The plastic top cover of a warehouse robot needs two supports just ahead of its drive wheels.
- Below: a seat sunk 2 mm into the steel base plate, reached by a screw from underneath.
- Above: the cover's flange, 3 mm thick, with its underside 210 mm over the base plate's top face. It is unscrewed from above for service.
- Beside it: a turning wheel, whose tread comes within 15 mm of the support's axis.
- Beside its top: the wall of the cover's gutter, which hangs 23 mm below the flange's underside and comes within 11.7 mm of the support's axis.
- Load: a person's foot on the cover, 500 N, all of which may land on one support.
- Dry indoor use; every kilogram of the robot counts.
- Yearly need: 3,000.

Strength hardly matters here: 500 N on a 20 mm bar is 1.6 MPa. What matters is a cheap, light support of the right length, with a good thread at each end. Drawn 6061 bar does that and needs no coating indoors.

I choose 20 mm diameter. It leaves 6 mm of metal round an M8 thread and still keeps 5 mm from the tread and 1.7 mm from the gutter's wall, so a thicker bar has next to no room.

The length is 212 mm: 210 to the flange and 2 in the seat, which locates the foot sideways. The ends are faced, because their distance sets the cover's height, and chamfered by 0.5 mm.

The foot takes an M8 screw, 16 mm deep, since it holds the post upright. The top takes an M5, 10 mm deep, which is enough to hold a plastic flange.

The part in build123d (millimetres):

```python
"""Cover post. z = 0 is its foot, 2 under the base plate's top; COVER_Z and BASE_Z are heights over the ground."""

import math
from build123d import *

COVER_Z = 248
BASE_Z, BASE_T = 30, 8
FLOOR = BASE_Z + BASE_T  # the base plate's top
POST_D, POST_SINK = 20, 2
PITCH = {3: 0.5, 4: 0.7, 5: 0.8, 6: 1, 8: 1.25, 10: 1.5, 12: 1.75, 16: 2}
UP = (Align.CENTER, Align.CENTER, Align.MIN)


def tan(degrees):
    return math.tan(math.radians(degrees))


def turned(profile, mode=Mode.ADD):
    """Revolves (radius, z) points about z, in the part being built."""
    revolve(Face(Wire.make_polygon([(r, 0, z) for r, z in profile])), Axis.Z, mode=mode)


d = POST_D
length = COVER_Z - FLOOR + POST_SINK
threads = (8, 5)

with BuildPart() as bar:
    Cylinder(d / 2, length, align=UP)
    chamfer(bar.edges().filter_by(GeomType.CIRCLE), 0.5)
    for m, end, into in zip(threads, (0, length), (1, -1)):
        core = round(m - PITCH[m] + 0.01, 1) / 2
        turned([(r, end + into * z) for r, z in ((0, 0), (m / 2, 0), (m / 2, 2 * m), (core, 2 * m), (core, 2 * m + 5), (0, 2 * m + 5 + core * tan(20)))], Mode.SUBTRACT)

result = bar.part
```
